The scrap bin of a cable stripping machine is a folded trough, 266 mm wide and 215 mm high outside, with walls of 1.52 mm, lower edges rounded to 3.1 mm and a length of 537 mm; this part closes it at either end and is where people take hold to carry it. A square tube of 15.9 mm, 110 mm long, goes on the inside to keep fingers off a sheet edge. At least 15 litres must fit below any opening, a full bin weighs up to 30 kg and is lifted by both ends, so about 150 N act on each, and 300 parts are needed a year.

The end has to close the trough and serve as its handle, so I cut a hand hold straight into a flat plate instead of adding one outside, where it would take up length.

The plate is 1.52 mm low-carbon steel, 266 x 215 mm, with 3.1 mm corners that follow the trough's lower edges. It covers the trough's end and is welded there.

The hand hold is a slot of 110 x 34 mm with round ends, centred 172 mm up. Its lower edge, at 155 mm, sets the filling height: 263 x 537 x 153.5 mm inside gives 21.7 litres, against 15 needed. The grip tube hangs 3 mm below the upper edge, which leaves 31 mm for the fingers.

Above the slot remains a strip 26 mm deep. Even without the tube's help, 150 N spread over 110 mm gives 150 x 110 / 8 / (1.52 x 26² / 6) = 12 MPa.

Both ends are the same piece, laser-cut, brushed on both faces and powder coated with the bin.

The tube lies behind the plate and shields only the back of the slot's upper edge; its front, the round ends and the lower edge stay bare. Left as cut, they and the plate's top edge would meet the hands as sharp sheet, so all rims of slot and plate are broken by 0.3 mm on both faces before welding. At the sides and the bottom the inner break lies in the seam, where the weld fills it.

The model, in build123d:

```python
"""Bin end."""

from build123d import *

SHEET = 1.52
BEND_R = 1.6
BIN_W = 266
BIN_H = 215
HOLD_L, HOLD_W, HOLD_Z = 110, 34, 172  # hand hold
EDGE_BREAK = 0.3  # brushed off the cut edges, which hands meet


def outline(*corners):
    """A sketch through corners (u, v), or (u, v, radius) where they are rounded."""
    with BuildSketch() as sketch:
        Polygon(*[c[:2] for c in corners], align=None)
        for u, v, radius in (c for c in corners if len(c) > 2):
            fillet(sketch.vertices().sort_by_distance((u, v, 0))[0], radius)
    return sketch.sketch


def window(u0, u1, v0, v1, *radius):
    return outline((u0, v0, *radius), (u1, v0, *radius), (u1, v1, *radius), (u0, v1, *radius))


with BuildPart() as end:
    with BuildSketch():
        add(window(-BIN_W / 2, BIN_W / 2, 0, BIN_H, BEND_R + SHEET))
        with Locations((0, HOLD_Z)):
            SlotOverall(HOLD_L, HOLD_W, mode=Mode.SUBTRACT)
    extrude(amount=SHEET)
    for side in (0, -1):  # the rims of the inner face, then of the outer one
        chamfer(end.edges().group_by(Axis.Z)[side], EDGE_BREAK)

result = end.part
```
